The back of a toy battle robot stays open while its wiring is joined, and is then closed for a fight by this removable cover.

Requirements, in mm from the centre of the opening:
- It covers the rear edges of two decks 100 wide, whose outer faces are 17.5 above and below the centre.
- Two upright clips, 4 thick, stand at 29.2 left and right. Each has two tabs, 5 wide and 2.5 long, 9.25 above and below the centre. The clips stay on the cover when it is taken off.
- The wheels' inner faces are 56 from the centre, and the floor is 31.5 below it.
- Loads are light knocks and a child's fingers.
- Fitted without glue, used indoors.
- 10,000 a year.

Covering the decks' ends exactly gives a rectangle of 100 x 35 mm, which stays 6 mm inside each wheel and 14 mm off the floor. Nothing stands out of its plane, so it is laser-cut plywood. At 2.5 mm thick, the clips' tabs end flush with the outside and leave nothing to catch an opponent.

Four slots take the tabs. Each is 5 mm long and 4.1 mm wide, with two pairs of crush ribs that leave 3.8 mm between them. The 4 mm clips are therefore gripped by 0.2 mm and come away with the panel without glue. That 4 mm is as measured: plywood can vary by more than the grip, so for a batch that differs by over 0.1 mm THICK is set anew, and the slots follow. The middle has a window of 24 x 11.5 mm.

CAD program (CadQuery, mm):

```python
"""Rear panel."""

import cadquery as cq

THIN = 2.5                  # birch modelling ply: decks, panels, cap, ties, key, washers
THICK = 4                   # all that stands fore and aft
PLAY = 0.1                  # slots are this much over their sheet
GRIP = 0.2                  # and the gap between their crush ribs this much under it
RIB_R = 1.5
RIB_PITCH = 6
DECK_W = 100
DECK_GAP = 30
WALL_X = 29.2               # middle of the motor walls and rear clips
CLIP_TAB, CLIP_TAB_PITCH = 5, 18.5
PANEL_H = DECK_GAP + 2 * THIN
WINDOW_W, WINDOW_H = 24, 11.5


def rib_gap(sheet):
    """From centre to centre of two crush ribs that face each other across a sheet."""
    return sheet - GRIP + 2 * RIB_R


def slot(sheet, length):
    """A ribbed slot along y for a tab of that sheet."""
    pairs = max(2, round(length / RIB_PITCH))
    return (
        cq.Sketch()
        .rect(sheet + PLAY, length)
        .rarray(rib_gap(sheet), length / pairs, 2, pairs)
        .circle(RIB_R, mode="s")
        .reset()
    )


panel = (
    cq.Workplane("XY")
    .rect(DECK_W, PANEL_H)
    .rect(WINDOW_W, WINDOW_H)
    .extrude(THIN)
    .faces(">Z")
    .workplane(origin=(0, 0, THIN))
    .rarray(2 * WALL_X, CLIP_TAB_PITCH, 2, 2)
    .placeSketch(slot(THICK, CLIP_TAB))
    .cutThruAll()
)

result = panel
```
